This plate ties the cylinder head of a busbar cutter to its frame; one stands in front and one behind, 1,200 a year. Sizes are from the machine's centre line and the bench.

Four 16 mm plain bolt shanks pass through: at 102.5 mm each side, 180 mm high, where the frame pulls down, and at 38.5 mm each side, 232 mm high, where the head pushes up. Each puts 49.5 kN on the plate.

Trunnions of the carrying rings, 6.2 mm thick and 7 mm long, turn in it at 76 mm each side, 221 mm high. An M6 hold-down stud hangs from it on the centre line, 6 mm out from the inner face; its pad rises to 139 mm. A coil spring of 58.5 mm diameter, its upright axis 23.8 mm behind the inner face, starts at 239 mm. The head's collar overhangs at 250.5 mm.

The bolts decide the thickness. At 12 mm, 49.5 kN on a 16 mm shank is 258 MPa of bearing, comfortable for toughened 42CrMo4. Above the upper holes 9.8 mm of metal remains, sheared at about 210 MPa.

The two bolt pairs are 64 mm apart sideways, so the plate also bends with 3.2 kN·m. I keep a web above and a keel below a lozenge-shaped opening, which takes out about 0.4 kg. The keel is weakest beside the tapped hole: about 42 kN on 110 mm², or 380 MPa.

The spring reaches 5.4 mm past the inner face, so a pocket 6.5 mm deep and 40 mm wide is milled there, open at the top. The M6 hole runs up through the keel and gives 18 mm of thread.

The outline is laser-cut. Both plates are the same, so the rear one has a tapped hole that stays empty.

The part in FreeCAD (millimetres):

```python
"""Upper plate, lying on its outer face: X is from the machine's centre line, Y is the height above the bench, and the inner face is at Z = 12."""

import math

import FreeCAD as App
import Part
from FreeCAD import Vector

PLATE_T = 12
BOLT_X = 102.5
PLATE_BOLT_Z = 180
HEAD_BOLT_X, HEAD_BOLT_Z = 38.5, 232
M16_HOLE = 16.3
M16_PLACES = [(s * x, z) for x, z in ((BOLT_X, PLATE_BOLT_Z), (HEAD_BOLT_X, HEAD_BOLT_Z)) for s in (-1, 1)]
PLATE_X, PLATE_TOP_X, PLATE_TOP, PLATE_SHOULDER, PLATE_KEEL, KEEL_R = 126, 56.5, 250, 200, 137, 150
PLATE_HALF = [(0, PLATE_KEEL, KEEL_R), (PLATE_X, 159, 2), (PLATE_X, PLATE_SHOULDER, 3), (PLATE_TOP_X, PLATE_TOP, 5)]
LOZENGE_HALF = [(0, 156.5, 30), (61, 174, 6), (61, 191, 6), (40, 205, 6)]
PIVOT_X = 76
PIVOT_Z = 221
PIVOT_HOLE = 6.5
HEAD_Z = 210
SPRING_SEAT_H = 29
SPRING_POCKET = (40, HEAD_Z + SPRING_SEAT_H - 2, 6.5)  # width, lower edge and depth of the return spring's room in each upper plate


def symmetric(half):
    return half + [(-x, *rest) for x, *rest in reversed(half) if x]


def outline(corners):
    """A polygon, rounded at the corners that give a radius."""
    points = [Vector(corner[0], corner[1], 0) for corner in corners]
    bends = []  # start, middle and end of the outline's turn at each corner
    for i, corner in enumerate(corners):
        p = points[i]
        if len(corner) < 3:
            bends.append((p, p, p))
            continue
        radius = corner[2]
        u = (points[i - 1] - p).normalize()
        v = (points[(i + 1) % len(points)] - p).normalize()
        half_angle = u.getAngle(v) / 2
        reach = radius / math.tan(half_angle)
        middle = p + (u + v).normalize() * (radius / math.sin(half_angle) - radius)
        bends.append((p + u * reach, middle, p + v * reach))
    edges = []
    for i, (start, middle, end) in enumerate(bends):
        edges.append(Part.LineSegment(bends[i - 1][2], start).toShape())
        if len(corners[i]) == 3:
            edges.append(Part.Arc(start, middle, end).toShape())
    return Part.Face(Part.Wire(edges))


POCKET_HALF = [(SPRING_POCKET[0] / 2, SPRING_POCKET[1], 5.5), (SPRING_POCKET[0] / 2, PLATE_TOP + 7)]

plate = outline(symmetric(PLATE_HALF)).extrude(Vector(0, 0, PLATE_T))
cutters = [outline(symmetric(LOZENGE_HALF)).extrude(Vector(0, 0, PLATE_T))]
for x, z in M16_PLACES:
    cutters.append(Part.makeCylinder(M16_HOLE / 2, PLATE_T, Vector(x, z, 0)))
for x in (-PIVOT_X, PIVOT_X):
    cutters.append(Part.makeCylinder(PIVOT_HOLE / 2, PLATE_T, Vector(x, PIVOT_Z, 0)))

pocket = outline(symmetric(POCKET_HALF)).extrude(Vector(0, 0, SPRING_POCKET[2]))
cutters.append(pocket.translated(Vector(0, 0, PLATE_T - SPRING_POCKET[2])))
cutters.append(Part.makeCylinder(6 / 2, 25, Vector(0, PLATE_KEEL, PLATE_T / 2), Vector(0, 1, 0)))  # M6 for the hold-down

result = plate
for cutter in cutters:
    result = result.cut(cutter)
Part.show(result)
```
